A ball screw and its motor need a common seat over a robot's base plate. Datum: the screw's axis at the plate's top face; x towards the motor, z up, in mm.

The screw's flanged bearing unit sits at z 41. Its body, 36 across, reaches 16 down, and its four M4 screws lie on a circle of 44. The motor stands at x 75, also on z 41, shaft downwards: flange 60 square, pilot 50 × 3, four M5 on a circle of 70, screwed from below. It must shift by 1.5 each way to tension the belt.

Both pulleys and the belt run under the seat, between z 8 and 24, and the belt is slipped on from the side. The base plate offers M5 threads at x −36 and 114, y 0.

The screw pushes down with 2000 N at most. We build 20 a year.

The pulleys have to run underneath, so the piece is a small bridge: a deck 12 thick on two legs 12 wide, open at both sides for the belt. It is milled from one block of 6061-T6, so bearing and motor share one machined plane and the two shafts stay parallel.

One long M5 goes down through each leg into the base plate.

The weak section is across the bearing's bore, where 64 − 36 = 28 mm of width remains. With the legs' screws as supports, the moment there is 2000 × 36 × 114 / 150 = 55 N m. Over a modulus of 28 × 12² / 6 = 670 mm³ that is 82 MPa, under a third of the alloy's yield.

The motor's pilot hole and its four screw holes are drawn out by 1.5 mm each way along x, which gives the belt its take-up without a separate tensioner.

The part in FreeCAD (millimetres):

```python
"""Lift bridge. The brief's datum lies at (0, 100, 239) here; the axes point the same way."""

import math
import FreeCAD as App
import Part
from FreeCAD import Vector

LEAD_IN = 0.5  # chamfer at the mouth of the bearing's seat
PLINTH_TOP = 239
LIFT_SCREW_Y = 100
LIFT_CENTRES = 75
BRIDGE_ZS = (268, 280)
BRIDGE_XS = (-42, 120)
BRIDGE_WIDTH = 64
LEG = 12
SCREW_CLEAR = 5.5
SERVO_PILOT = 50
BELT_TAKE_UP = 1.5
SUPPORT_THREAD = 4
SUPPORT_SEAT = 36.05


def circle_of(count, diameter, middle, start=45):
    angles = [math.radians(start + 360 * k / count) for k in range(count)]
    return [middle + Vector(math.cos(a), math.sin(a), 0) * (diameter / 2) for a in angles]


def bore(d, length, places):
    return [Part.makeCylinder(d / 2, length, at) for at in places]


def seat_bore(d, length, at):
    """A bore with a lead-in at its mouth."""
    mouth = at + Vector(0, 0, length - 2 * LEAD_IN)
    return [
        Part.makeCylinder(d / 2, length, at),
        Part.makeCone(d / 2 - LEAD_IN, d / 2 + LEAD_IN, 2 * LEAD_IN, mouth),
    ]


def slots(d, length, places, play):
    """Holes drawn out by play to both sides."""
    r = d / 2
    a, b = Vector(-play, -r, 0), Vector(play, -r, 0)
    c, e = Vector(play, r, 0), Vector(-play, r, 0)
    wire = Part.Wire([
        Part.LineSegment(a, b).toShape(),
        Part.Arc(b, Vector(play + r, 0, 0), c).toShape(),
        Part.LineSegment(c, e).toShape(),
        Part.Arc(e, Vector(-play - r, 0, 0), a).toShape(),
    ])
    slot = Part.Face(wire).extrude(Vector(0, 0, length))
    return [slot.translated(at) for at in places]


height = BRIDGE_ZS[1] - PLINTH_TOP
thickness = BRIDGE_ZS[1] - BRIDGE_ZS[0]
length = BRIDGE_XS[1] - BRIDGE_XS[0]
front = LIFT_SCREW_Y - BRIDGE_WIDTH / 2

bridge = Part.makeBox(length, BRIDGE_WIDTH, height, Vector(BRIDGE_XS[0], front, PLINTH_TOP))
bridge = bridge.cut(Part.makeBox(length - 2 * LEG, BRIDGE_WIDTH, BRIDGE_ZS[0] - PLINTH_TOP,
                                 Vector(BRIDGE_XS[0] + LEG, front, PLINTH_TOP)))

# Axes of lift screw and motor, at the deck's underside, where the holes start; both units sit on its top
lift_screw = Vector(0, LIFT_SCREW_Y, BRIDGE_ZS[0])
lift_motor = Vector(LIFT_CENTRES, LIFT_SCREW_Y, BRIDGE_ZS[0])
bridge_screws = [Vector(x, LIFT_SCREW_Y, PLINTH_TOP) for x in (BRIDGE_XS[0] + 6, BRIDGE_XS[1] - 6)]

holes = seat_bore(SUPPORT_SEAT, thickness, lift_screw)
holes += slots(SERVO_PILOT + 0.2, thickness, [lift_motor], BELT_TAKE_UP)
holes += bore(SUPPORT_THREAD, thickness, circle_of(4, 44, lift_screw))
holes += slots(SCREW_CLEAR, thickness, circle_of(4, 70, lift_motor), BELT_TAKE_UP)
holes += bore(SCREW_CLEAR, height, bridge_screws)
for hole in holes:
    bridge = bridge.cut(hole)

result = bridge.removeSplitter()
Part.show(result)
```
